- Ties a chassis rail to a rover's side plate, and carries what lies on top or outside. One piece has to serve all twelve places.
- Datum: the rail's axis, at the middle of the block.
- Rail: 9.525 mm round, drilled across for M3.
- Side plate: its face is 10 mm inboard. An M3 screw comes from outboard, through block and rail, into it.
- Deck or bar: lies 21 mm above; M3 screws reach up to 6.6 mm down.
- Front plate, at two places: flat against the block's end, with an M3 screw parallel to the rail, 5.5 mm inboard and 10 mm above.
- Shock absorber, at four places: a spacer 7 mm outboard, with a spigot 4.55 mm across and 2 mm long to press in. It pushes with up to 170 N across the screw.
- Neighbouring blocks are as close as 11 mm, centre to centre.
- 600 a year.

With 600 a year and one shape for all places, I want a profile that is quickly milled and holes that one jig can drill. Acetal cuts fast, takes M3 threads and doesn't scratch the rail.

The block is 8 mm wide, which leaves 3 mm between the closest pair. On the rail, 170 N spreads over 9.5 × 8 mm, or 2.2 MPa. The bore is 9.6 mm, so the block slides along the rail to its place.

Outside the bore the wall is 2.2 mm, just enough for the shock spacer's 2 mm spigot. Its hole is 4.5 mm, a press fit. Where there is no shock, the same hole simply passes the screw. Toward the side plate the hole is 3.2 mm.

The outer face is flat to 4 mm below the screw's axis, past the edge of the spacer's 7.6 mm foot, and of the 7 mm washer where there is no shock. With the lower corner rounded to 6.5 mm, the flat would end 0.5 mm below the axis, and almost half of either would hang free, with a gap of up to 0.9 mm. A 3 mm round would seat both, but the spring of a fully compressed shock passes the lower corner of a block further along the rail, and would rub on it. So the corner is cut off at a slope, 3 mm high and 4.5 mm wide, which clears the spring by about 1 mm.

The top thread is 7.5 mm deep. The lengthwise hole goes right through, so the block works on either side of the rover. The price of acetal is creep under the clamping screws, so they need retightening.

CAD program (build123d, mm):

```python
"""Rail block."""

import math
from functools import cache
from build123d import *

PITCH = {2.5: 0.45, 3: 0.5, 4: 0.7, 10: 0.75}
RUN_OUT = 3  # pitches of core hole under a blind thread
CLEAR_M3 = 3.2
SPACER_HOLE = 4.5
SIDE_Y, SIDE_T = 27, 3  # the side plates' inner faces
RAIL_Y = 40
BLOCK_T, BLOCK_OUT, BLOCK_FOOT, BLOCK_TOP, BLOCK_SCREW, BLOCK_THREAD = 8, 7, -7, 21, (-5.5, 10), 7.5
FOOT = (Align.CENTER, Align.CENTER, Align.MIN)
DOWN = (0, 0, -1)
OUT = (0, 1, 0)
IN = (0, -1, 0)
AFT = (1, 0, 0)


def aim(point, way):
    """A place at the point, with its z along the way."""
    return Plane(origin=point, z_dir=way).location


def outline(corners):
    """A face from corners (x, y) or (x, y, radius)."""
    spots, turns = [Vector(c[0], c[1]) for c in corners], []
    for k, here in enumerate(spots):
        radius = corners[k][2] if len(corners[k]) > 2 else 0
        back, on = (spots[k - 1] - here).normalized(), (spots[(k + 1) % len(spots)] - here).normalized()
        half = math.radians(back.get_angle(on)) / 2
        leg, bulge = radius / math.tan(half), radius / math.sin(half) - radius
        turns.append([here + back * leg, here + (back + on).normalized() * bulge, here + on * leg] if radius else [here])
    edges = []
    for turn, after in zip(turns, turns[1:] + turns[:1]):
        edges += [Edge.make_three_point_arc(*turn)] if len(turn) == 3 else []
        edges.append(Edge.make_line(turn[-1], after[0]))
    face = Face(Wire(edges))
    return face if face.normal_at().Z > 0 else -face


def holes(points, way, d, depth, lead_in=0):
    """Plain holes in the part in hand, from the points along the way."""
    with Locations(*[aim(p, way) for p in points]):
        Cylinder(d / 2, depth, align=FOOT, mode=Mode.SUBTRACT)
        if lead_in:
            Cone(d / 2 + lead_in, d / 2, lead_in, align=FOOT, mode=Mode.SUBTRACT)


def blind_threads(points, way, d, depth):
    """Tapped holes with their core holes."""
    holes(points, way, d, depth)
    holes(points, way, d - PITCH[d], depth + RUN_OUT * PITCH[d])


BLOCK_IN, TUBE_HOLE = SIDE_Y + SIDE_T - RAIL_Y, 9.6
BLOCK_SLOPE = (4.5, 3)  # width and height of the cut below the spacer's seat, where a shock's spring passes


@cache
def make_rail_block():
    """The rail is the x axis, and y points outward."""
    face = outline([(BLOCK_IN, BLOCK_FOOT, 1), (BLOCK_OUT - BLOCK_SLOPE[0], BLOCK_FOOT), (BLOCK_OUT, BLOCK_FOOT + BLOCK_SLOPE[1]), (BLOCK_OUT, BLOCK_TOP, 1), (BLOCK_IN, BLOCK_TOP, 1)])
    with BuildPart() as block:
        extrude(Plane.YZ * face, BLOCK_T / 2, dir=AFT, both=True)
        holes([(-BLOCK_T / 2, 0, 0)], AFT, TUBE_HOLE, BLOCK_T)
        holes([(-BLOCK_T / 2, *BLOCK_SCREW)], AFT, 3, BLOCK_T)
        holes([(0, BLOCK_IN, 0)], OUT, CLEAR_M3, -BLOCK_IN)
        holes([(0, BLOCK_OUT, 0)], IN, SPACER_HOLE, BLOCK_OUT)
        blind_threads([(0, 0, BLOCK_TOP)], DOWN, 3, BLOCK_THREAD)
    return block.part


result = make_rail_block()
```
